Two valves and the power switch of a white oven share one dark field on its front, which also guards the paint where the valves' collars are tightened. x is measured from the column's centre line, z from the bench.
- It lies on a flat, painted front sheet 1 mm thick.
- Valves at x 0, z 345 and 266: threaded sleeves of 18 come through, and collars 40 across are screwed down on the field.
- Switch at x 31.5, z 168.5: bezel 31 × 27, body for a sheet cut-out of 28 × 23. Its snaps are 29 wide as they pass, and grip 1.5 mm in all, front sheet included.
- Room: x -66 to 59, where the door's edge begins; the controller's bezel ends at z 422.
- Touched daily; the surface may reach 80 °C.
- Quantity: 300 a year.

The switch sets the thickness. Its snaps grip 1.5, the front sheet's steel takes 1 and its paint about 0.07 on each side, and 0.36 is left for the field. A field of 0.5 would be 0.14 too thick, and the snaps wouldn't catch behind the sheet. So it is 0.25 thick, adhesive included, which leaves the snaps 0.11 of play. Black self-adhesive polycarbonate film comes that thin, bears 80 °C and the pressure of the collars, and is cut flat without a tool.

The field is 115 wide and runs from z 138 to 384, which takes in both collars and the switch. Its right edge stops 1.5 short of the door's edge. The corners are rounded by 2, because a sharp corner of film is the first to lift.

Each valve hole is 19, so the sleeve of 18 passes with 0.5 all round, and the 40 mm collar hides the cut edge. The switch's opening is 29.5 × 24. That lets the 29 mm snaps through without tearing the film, while the bezel still covers the edge by 0.75 at the sides and 1.5 above and below.

The part in FreeCAD (millimetres):

```python
"""Fascia, lying on its back: x runs from the column's centre line, y is the brief's z, and z points out of the oven's front.

COLUMN_X and the x in SWITCH_AT are measured from the cabinet's left side."""

import FreeCAD as App
import Part
from FreeCAD import Vector

COLUMN_X = 69
VACUUM_Z = 345
VENT_Z = 266
FASCIA_W, FASCIA_Z0, FASCIA_Z1, FASCIA_T = 115, 138, 384, 0.25  # the thickness includes the adhesive
SWITCH_AT = (100.5, 168.5)
SWITCH_HOLE = (28, 23)
SLEEVE_D = 18

plate = Part.makeBox(FASCIA_W, FASCIA_Z1 - FASCIA_Z0, FASCIA_T, Vector(-FASCIA_W / 2, FASCIA_Z0, 0))
corners = [e for e in plate.Edges if e.BoundBox.ZLength > FASCIA_T / 2]
plate = plate.makeFillet(2, corners)

holes = [Part.makeCylinder((SLEEVE_D + 1) / 2, FASCIA_T + 2, Vector(0, y, -1)) for y in (VACUUM_Z, VENT_Z)]

switch_w, switch_h = SWITCH_HOLE[0] + 1.5, SWITCH_HOLE[1] + 1
switch_corner = Vector(SWITCH_AT[0] - COLUMN_X - switch_w / 2, SWITCH_AT[1] - switch_h / 2, -1)
holes.append(Part.makeBox(switch_w, switch_h, FASCIA_T + 2, switch_corner))

result = plate.cut(holes)
Part.show(result)
```
